A drone's hub has two flat plates 30 mm apart. This part joins them along one side, so that they work as a box, and closes that side. Taken out, it must open the way to the electronics behind.

Requirements, from the hub's centre with x outward and y along the side:
- Both plates have 3.4 mm holes at x = 126.5, y = −46, 0 and 46, for M3 screws that reach 6 mm in.
- Room: x from 122.6 (arm seats) to 131 (plate edge); y within ±78, where the plate's edge is straight.
- Two arms on this side each push the upper plate up with 430 N. Assume that the nearest screw may take all of it.
- Outdoors, wet with spray.
- 240 a year.

A bar on edge does the job: 144 x 30 x 6 mm, milled from 6061-T6 and anodised. Its height is the plates' spacing. At 6 mm thick it holds an M3 thread with 1.5 mm of metal on each side, and it stays 0.9 mm clear of the arm seats.

Each edge has three M3 holes tapped 7 mm deep. If one screw took the whole 430 N, the thread would see about 430 / (π x 3 x 6 x 0.5) = 15 MPa in shear, which is low.

Two pockets, 36 x 23 mm and 4 mm deep, take out about a quarter of the weight and leave a closed 2 mm web. They lie between the screws, because the tapped holes run 8.5 mm in, deeper than the 3.5 mm rim above each pocket.

With its six screws out, the wall slides out sideways.

The model, in CadQuery:

```python
"""Side wall. Unscrewed, it slides out and opens the way to the speed controllers and the motors' plugs.

The origin is in the middle of the bar: x runs along the side, y up, and z in toward the hub's centre, the way the pockets face.
"""

import cadquery as cq

G18 = 9.73  # pipe thread G1/8, ISO 228
TAP_DRILL = {3: 2.5, 4: 3.3, 5: 4.2, 6: 5, 10: 9, G18: 8.8}
TAP_DEPTH = 7
TAP_RUN_OUT = 1.5
HUB_GAP = 30
WALL_LENGTH = 144
WALL_SCREWS = (-46, 0, 46)
WALL_POCKET = 36
WALL_POCKET_AT = 23
BAR_T, POCKET_H, POCKET_DEPTH, POCKET_CORNER = 6, 23, 4, 6.5  # thickness; the pockets' height, depth and corner radius

length = WALL_LENGTH
screws = WALL_SCREWS
pocket = WALL_POCKET
pocket_at = WALL_POCKET_AT

pockets = (
    cq.Workplane("XY")
    .workplane(offset=BAR_T / 2)
    .rarray(2 * pocket_at, 1, 2, 1)
    .rect(pocket, POCKET_H)
    .extrude(-POCKET_DEPTH)
    .edges("|Z")
    .fillet(POCKET_CORNER)
)
bar = cq.Workplane("XY").box(length, HUB_GAP, BAR_T).cut(pockets)

# blind tapped holes, with the tap drill's run-out
points = [(x, 0) for x in screws]
for side in (">Y", "<Y"):
    for d, depth in ((TAP_DRILL[3], TAP_DEPTH + TAP_RUN_OUT), (3, TAP_DEPTH)):
        bar = bar.faces(side).workplane(origin=(0, 0, 0)).pushPoints(points).hole(d, depth)

result = bar
```
